A drone's four arms are round tubes held between flat plates. Design the block that grips a tube; each arm has three, so 600 are needed a year.

- Datum: the tube's axis. The tube is 40 mm across, aluminium, with a 2 mm wall.
- A flat face lies 23 mm below the axis, and at the two inner places another lies 23 mm above it.
- The faces have holes for M4 screws, 25.5 mm to each side of the axis.
- At the two inner places, 5 mm spring pins come in from above and below on the centre line, through plate, block and tube wall.
- Loads: 1.2 kN across the tube at the outermost place, and 2.1 kN along the tube at each pin.
- The tube must slide in by hand, then sit without play.
- Up to 70 mm is free across the tube. Outdoor air and constant vibration.

The block has to fill 46 mm between the faces, let the tube slide, and then grip it. I mill it from 6061-T6 plate, 12 mm thick along the tube and 62 mm across.

The bore is 40.05 mm with a lead-in at each end. A 2 mm slit runs from the bore out through one side and crosses one of the screws. Tightening that screw removes the 0.05 mm of play, which takes only π × 0.05 = 0.16 mm of the slit. The other screw passes solid metal and keeps the block square.

About 3 mm of metal is left over the bore, and 3.2 mm between bore and screw holes. The 5 mm pin holes are drilled right through in a jig, so they line up above and below. One pattern serves all three places; the outermost simply leaves its pin holes empty.

The part in CadQuery (millimetres):

```python
"""Spar clamp."""

import cadquery as cq

CLEAR = {2.5: 2.9, 3: 3.4, 4: 4.5, 5: 5.5}
LEAD = 0.5  # lead-in at each end of the tube's bore
SPAR_D = 40
CLAMP_GAP, CLAMP_PLAY = 2, 0.05  # the slit of every clamp, and the play that it takes up
SPAR_CLAMP = dict(bore=SPAR_D, high=23, wide=12, span=51)
CLAMP_EDGE = 5.5
SPAR_PIN = 5
SIDES = (1, -1)


def clamp_block(sizes):
    """A clamp seen along its tube."""
    return (
        cq.Workplane("YZ")
        .box(sizes["span"] + 2 * CLAMP_EDGE, 2 * sizes["high"], sizes["wide"])
        .edges("|X")
        .fillet(3)
    )


sizes = SPAR_CLAMP
pin = SPAR_PIN

high, wide, span = sizes["high"], sizes["wide"], sizes["span"]
clamp = (
    clamp_block(sizes)
    .faces(">X")
    .workplane(origin=(0, 0, 0))
    .hole(sizes["bore"] + CLAMP_PLAY)
    .faces("<X or >X")
    .edges(cq.selectors.RadiusNthSelector(-1))
    .chamfer(LEAD)
)
clamp = (
    clamp.copyWorkplane(cq.Workplane("XY", origin=(0, 0, high)))
    .pushPoints([(0, side * span / 2) for side in SIDES])
    .hole(CLEAR[4], 2 * high)
)
clamp = clamp.cut(
    cq.Workplane("XY").box(wide, span, CLAMP_GAP, centered=(True, False, True))
)
clamp = clamp.copyWorkplane(cq.Workplane("XY", origin=(0, 0, high))).hole(pin, 2 * high)

result = clamp
```
